Three parallel shafts leave a robot's forearm through a bulkhead. Each runs in a ball bearing, 22 mm outside, that is pushed in from the front until it is flush with the bulkhead's face. The bearings must not creep out again.

- Datum: the middle shaft on the bulkhead's face. The others lie 41 mm to either side.
- The bearings' inner rings are 12.5 mm across and turn.
- Pinion hubs of 16 mm turn from 2 mm ahead of the face on one outer shaft. On the middle one a 26 mm gear hub turns from 5 mm ahead, and gear teeth of 47 mm diameter from 14 mm.
- The room is a bore of 122 mm about the middle shaft, filled with grease.
- The outer shafts weigh 0.3 kg each and carry spur gears, which give no thrust. The middle shaft slides in its bearing. At 3 g a bearing pushes with about 10 N.
- The bulkhead is solid aluminium, 18 mm thick, between the bearing seats.
- 300 pieces a year.

One flat plate holds all three outer rings. Three separate rings would need more screws in the same 19 mm gaps between the seats. With about 10 N on a bearing, 2 mm of S235 is ample, and it ends where the first pinion hub begins.

It is laser-cut as a round-ended strip, 116 × 34 mm, which fits the 122 mm bore. The three holes are 18.5 mm across. They overlap each 22 mm outer ring by 1.75 mm all round, and stay 3 mm clear of the turning inner ring.

Four M4 screws stand between the shafts, 20.5 mm to the side and 11 mm above and below the middle. There their heads reach 6 mm ahead of the face, outside the 26 mm hub and 8 mm short of the gear teeth. The plate is zinc-plated, so it does not rust before the grease goes in.

CAD program (CadQuery, mm):

```python
"""Bearing retainer. It keeps the outer rings of the three shafts' bearings on their shoulders"""

import cadquery as cq

GEARS = {"S": (1, 19, 111, 12), "U": (1, 28, 62, 8), "R": (1, 31, 51, 8), "B": (1, 37, 45, 8)}
CENTRES = {axis: m * (a + b) / 2 for axis, (m, a, b, _) in GEARS.items()}
RETAINER = (116, 34)
RETAINER_T = 2
RETAINER_HOLE_D = 18.5
CLEARANCE = 4.5  # M4 screws


def grid(width, height):
    """The four corners of a rectangle."""
    return tuple((a * width / 2, b * height / 2) for a, b in ((1, 1), (-1, 1), (-1, -1), (1, -1)))


SHAFT_Y = {"R": -CENTRES["R"], "T": 0, "B": CENTRES["B"]}
RETAINER_SCREWS = grid(CENTRES["R"], 22)

result = (
    cq.Workplane("XY")
    .slot2D(*RETAINER)
    .pushPoints([(y, 0) for y in SHAFT_Y.values()])
    .circle(RETAINER_HOLE_D / 2)
    .pushPoints(RETAINER_SCREWS)
    .circle(CLEARANCE / 2)
    .extrude(RETAINER_T)
)
```
